This plate closes the 358 mm mouth of a steam autoclave at 134 °C, pressed by a single stud on the chamber's axis; it must not burst at 6.3 bar, which gives 0.63 x π x 193² = 74 kN outward, and vacuum pulls it inward with 12 kN. The rim's flat face runs from 179 to 195 mm radius, and a changeable silicone gasket, 10.2 mm high with a body from 181 to 193 mm radius and a foot that widens to 194.4 mm, has to be folded to 9 mm against it. The stud pushes with a flange 29.6 mm across and 4.2 mm thick on a pair of spherical washers, 30 mm across and 9.6 mm high, kept in by a ring with three M5 screws at 26 mm radius; the front panel's opening has a 203 mm radius, within it a glass-polyester laminate, backed by the steel yoke, surrounds the rim from 196.2 mm radius outward with its face 2 mm before the rim face, the tray rack begins 22 mm behind the rim face, and 300 are made a year.

Pressed at its middle, the plate bends most there. A flat 13 mm disc would carry 0.63 x 2 x 193³ / 3 = 3.0 kN m across its diameter, or 6 x 3.0 x 10⁶ / (396 x 13²) = 270 MPa, above the yield of 304. So it rises in a cone from 13 mm at 150 mm radius to 33 mm at 30 mm radius. Its 2.07 litres weigh about 16 kg.

It is turned from 304. The cone points into the chamber and ends 4 mm before the rack. The washer seat is 30.2 mm wide and 14 mm deep: washers, flange and 0.2 mm of play.

The gasket groove is 7 mm deep, 12 mm wide at its mouth and 13.2 at its floor, so it grips the foot without glue.

The edge stands 2 mm off the rim, but from 196.2 to 198 mm radius it meets the laminate. Vacuum presses it there with 12000 / (π x (198² - 196.2²)) = 5.4 MPa, little for a laminate that bears some 200 MPa cold, and so spares the ring on the stud. One weakness remains: this holds only while the stud is set so that the edge stands less than 0.2 mm, the flange's play, off the laminate.

The model, in OpenSCAD:

```openscad
// Door plate. z = 0 is its outer face and up is into the chamber; the rim face lies at z = 15.

$fn = 360;

PLATE_R = 198;
PLATE_T = 13;
GROOVE_IN = 181;
GROOVE_OUT = 193;
GROOVE_FLOOR = 6;
DOVETAIL = 1.2;
SEAT_D = 30;
SEAT_DEEP = 14;
M5 = 5;
RETAINER_HOLES = [30, 150, 270];  // angles
RETAINER_R = 26;
PLATE = [[0, 0], [PLATE_R - 1, 0], [PLATE_R, 1], [PLATE_R, PLATE_T], [150, PLATE_T], [30, 33], [0, 33]];
GROOVE = [[GROOVE_IN, GROOVE_FLOOR], [GROOVE_OUT + DOVETAIL, GROOVE_FLOOR], [GROOVE_OUT, PLATE_T], [GROOVE_OUT, PLATE_T + 1], [GROOVE_IN, PLATE_T + 1]];
PANEL_TAP = [M5, 12, 4.2, 15];  // thread diameter and depth, core diameter and depth
eps = 0.01;


// A hole up from the underside.
module hole(d, depth) {
    translate([0, 0, -eps])
        cylinder(d = d, h = depth + eps);
}

module tapped(tap) {
    hole(tap[0], tap[1]);
    hole(tap[2], tap[3]);
}

// A closed section, revolved about z.
module ring(section) {
    rotate_extrude()
        polygon(section);
}


difference() {
    ring(PLATE);
    ring(GROOVE);
    hole(SEAT_D + 0.2, SEAT_DEEP);
    for (angle = RETAINER_HOLES)
        rotate([0, 0, angle])
            translate([RETAINER_R, 0, 0])
                tapped(PANEL_TAP);
}
```
